A side stand's bracket is a 9.53 mm steel plate that the parked motorcycle bends by up to 176 N·m, and once by half as much again. This piece stiffens it between the leg's pivot and the rear frame bolt.

Datum: the pivot, on the plate's inboard face; x down, y forward (mm).

- Rear of y = 15, the plate is flat to x = −54.5, then bends 50° away from this piece, at 29.5 radius on this face, and is flat again.
- From y = 15 to 25 a relief is cut through the plate, from x = −13 upward; forward of the relief the plate bends away from x = −16, so nothing lies under this piece there to weld to.
- A 22 diameter boss stands on that second flat, 12 past the end of the bend, at y = −50. It is set last, against this piece, and has 1.5 of play on its bolt.
- A 9 diameter pin stands at (−27.4, 5.8).
- Keep clear of a switch screw at (−31, −34), head 9 across.
- The leg's fork, 25 wide with a round end, swings about the pivot from 21° forward of x to 90° rearward.
- A spring passes 10 above the face.
- Road salt and water; 20,000 a year.

Thickness does most of the work here. With 6.35 mm welded on 9.53 mm, the section modulus rises up to (15.9 / 9.53)² = 2.8 times where the welds make the two act as one. It also stays below the spring. S355 welds readily to the bracket.

The yearly number pays for a progressive die that trims, bends and cuts off. Corner radii are 3 mm or more.

The bend has 21.5 mm inside radius, tighter than the 29.5 mm face below it. The piece therefore seats on both flats and bridges the curve, where an equal or larger radius could leave it rocking on the bend.

Its end beyond the bend is hollowed to butt against the boss, and a 10 mm wide slot closes round the pin, both with 0.05 mm for fit-up, so that welds can tie all three together. A finger runs down the forward side of the fork's lowered position. The edge steps back round the switch screw. There is also a notch in one long edge.

The part in FreeCAD (millimetres):

```python
"""Reinforcing plate."""

import FreeCAD as App
import Part
from FreeCAD import Vector
from math import cos, radians, sin, tan

DEAD_CENTRE = -12
BEND = 50  # between the pivot and the frame bolts
K_FACTOR = 0.43
MAIN_T = 9.53
MAIN_R = 20
REAR_BEND_X = -54.5
REAR_HOLE = (-87.5, -50)
BOSS_D = 22
PIN_REACH = 28
PIN_D = 9
PIN_X, PIN_Y = -PIN_REACH * cos(radians(DEAD_CENTRE)), -PIN_REACH * sin(radians(DEAD_CENTRE))
BRACE_T, BRACE_R, FIT_UP = 6.35, 21.5, 0.05  # the welds bridge what the bends stray by
SETBACK = (MAIN_R + MAIN_T - BRACE_R) * tan(radians(BEND / 2))
BRACE_ARM = (REAR_BEND_X - SETBACK, -100, 0)
BUTT_X = REAR_HOLE[0] - 2 * SETBACK - radians(BEND) * (BRACE_R - MAIN_R + K_FACTOR * (BRACE_T - MAIN_T)) + BOSS_D / 2 + FIT_UP
FORK_X, FORK_W = PIN_X - PIN_D / 2 - FIT_UP, PIN_D + 1
BRACE_BLANK = [(BUTT_X, -55.5, 3.2), (BUTT_X, -45, BOSS_D / 2), (-95.5, -34.5, 3.2), (-79, -21, 15),
               (-64, -13.5, 4), (-54, -21, 5), (-46.5, -11, 3.2), (-56, -6.5, 3),  # notch
               (-38, 13, 20), (-21, 27, 20), (12, 30, 3.2), (12, 22, 3.2), (-3, 20, 15),  # finger
               *((x, PIN_Y + side * FORK_W / 2, r) for x, side, r in ((-20, 1, 10), (FORK_X, 1, PIN_D / 2), (FORK_X, -1, PIN_D / 2), (-19.5, -1, 3.2))),  # round the pin
               (-19.5, -26, 4), (-35, -27, 6), (-36.5, -35, 3.2)]  # clear of the switch screw


def blank(corners):
    """A flat outline with rounded corners."""
    points = [Vector(x, y, 0) for x, y, _ in corners]
    arcs = []
    for i, (x, y, r) in enumerate(corners):
        corner = points[i]
        back = (points[i - 1] - corner).normalize()
        ahead = (points[(i + 1) % len(points)] - corner).normalize()
        half = back.getAngle(ahead) / 2
        inward = (back + ahead).normalize()
        arcs.append((corner + back * (r / tan(half)),
                     corner + inward * (r / sin(half) - r),
                     corner + ahead * (r / tan(half))))
    edges = []
    for i, arc in enumerate(arcs):
        edges.append(Part.LineSegment(arcs[i - 1][2], arc[0]).toShape())
        edges.append(Part.Arc(*arc).toShape())
    return Part.Face(Part.Wire(edges))


def allowance(r, t):
    return radians(BEND) * (r + K_FACTOR * t)


def flange(arm, x, r, t):
    """Takes a blank's flange to where a bend that starts at x leaves it."""
    return arm.translated(Vector(allowance(r, t), 0, 0)).rotated(Vector(x, 0, -r), Vector(0, 1, 0), -BEND)


def beyond(x, y0, y1, t):
    """The region of a blank that a bend at x, from y0 to y1, takes down."""
    return Part.makeBox(100, y1 - y0, 4 * t, Vector(x - 100, y0, -2 * t))


def bent_plate(corners, t, r, arms):
    """A blank on z = 0 whose arms (x, y0, y1) are bent down."""
    flat = blank(corners)
    sheet = flat.extrude(Vector(0, 0, t))
    plate = sheet
    for x, y0, y1 in arms:
        plate = plate.cut(beyond(x, y0, y1, t))
    for x, y0, y1 in arms:
        sections = []
        for share in (k / 20 for k in range(21)):
            line = x - share * allowance(r, t)
            width = Part.makeLine(Vector(line, y0, 0), Vector(line, y1, 0)).common(flat).BoundBox
            section = Part.makePolygon([
                Vector(x, width.YMin, 0),
                Vector(x, width.YMax, 0),
                Vector(x, width.YMax, t),
                Vector(x, width.YMin, t),
                Vector(x, width.YMin, 0),
            ])
            sections.append(section.rotated(Vector(x, 0, -r), Vector(0, 1, 0), -BEND * share))
        plate = plate.fuse(Part.makeLoft(sections, True, False, False, 8))
        arm = sheet.common(beyond(x - allowance(r, t), y0, y1, t))
        plate = plate.fuse(flange(arm, x, r, t))
    return plate.removeSplitter()


result = bent_plate(BRACE_BLANK, BRACE_T, BRACE_R, [BRACE_ARM])
Part.show(result)
```
